A 16 kg traction battery, 200 wide and 152 high, stands in a truck and must be held down and sideways, yet slide out lengthwise for exchange without loosening its holder. From the middle of the battery's underside, M6 fixing points lie 118 to each side, under a surface level with that underside. A side wall stands 134 to the left, and an electrical panel hangs 184 above. Jolts may lift the battery with 160 N or push it sideways with 80 N. It is dry inside the covers. Plan for 300 a year.

To let the battery slide, the holder is a fixed hoop with a little play: 0.6 at each side and 0.6 above. It stays screwed down while the battery moves through.

It is one strip of 2 mm galvanised sheet, 40 wide, laser cut and bent four times with an inside radius of 2. The zinc layer is protection enough in a dry space, so it needs no paint.

The feet turn outward and end 127 from the middle, 7 short of the wall. Each has a 6.6 hole at 118. Lifting loads the feet most: 80 N a side, about 11 from the screw head's edge to the leg, over 26.7 mm³ is 33 MPa. A sideways push doesn't tip so low a battery; it bears on the leg near its foot, where the strip is stiffest.

The model, in build123d:

```python
"""Battery strap. A hoop that stays in the truck; the battery slides through it."""

from build123d import *

CLEAR = {3: 3.4, 4: 4.5, 5: 5.5, 6: 6.6, 8: 9, 10: 11, 12: 13.5, 16: 17.5}
BATTERY = (200, 240, 152)
TRAY_T = 2
STRAP_W = 40
STRAP_SCREW_X = 118
STRAP_TOE = 127
CUT = Mode.SUBTRACT


def both(v):
    return -v, v


def middle(span):
    return sum(span) / 2


def length(span):
    return abs(span[1] - span[0])


def mirrored(points):
    return [*points, *((-x, y) for x, y in reversed(points))]


def disc(d, zs, mode=Mode.ADD, at=(Pos(),)):
    with Locations(*[(Pos(*p) if isinstance(p, tuple) else p) * Pos(Z=middle(zs)) for p in at]):
        Cylinder(d / 2, length(zs), mode=mode)


def holes(places, d, depth):
    """Holes that go in against the z axis of each place."""
    disc(d, (-depth, 0), CUT, places)


def strip(points, t, r):
    """Section of folded sheet: one face runs through the points, the metal lies to its left, and r is the inside radius."""
    near = [Vector(*p) for p in points]
    ways = [(b - a).normalized() for a, b in zip(near, near[1:])]
    lefts = [Vector(-w.Y, w.X) for w in ways]
    far = [p + (a + b) * (t / (1 + a.dot(b))) for p, a, b in zip(near, [lefts[0], *lefts], [*lefts, lefts[-1]])]
    with BuildSketch() as s:
        Polygon(*near, *reversed(far), align=None)
        for p, q, a, b in zip(near[1:], far[1:], ways, ways[1:]):
            inside, outside = (q, p) if a.cross(b).Z > 0 else (p, q)
            fillet(s.vertices().sort_by_distance(inside)[0], r)
            fillet(s.vertices().sort_by_distance(outside)[0], r + t)
    return s.sketch


side, top = BATTERY[0] / 2 + 0.6, BATTERY[2] + 0.6
with BuildPart() as p:
    extrude(Plane.XZ * strip(mirrored([(-STRAP_TOE, 0), (-side, 0), (-side, top)]), TRAY_T, TRAY_T), STRAP_W / 2, both=True)
    holes([(x, 0, TRAY_T) for x in both(STRAP_SCREW_X)], CLEAR[6], TRAY_T)

result = p.part
```
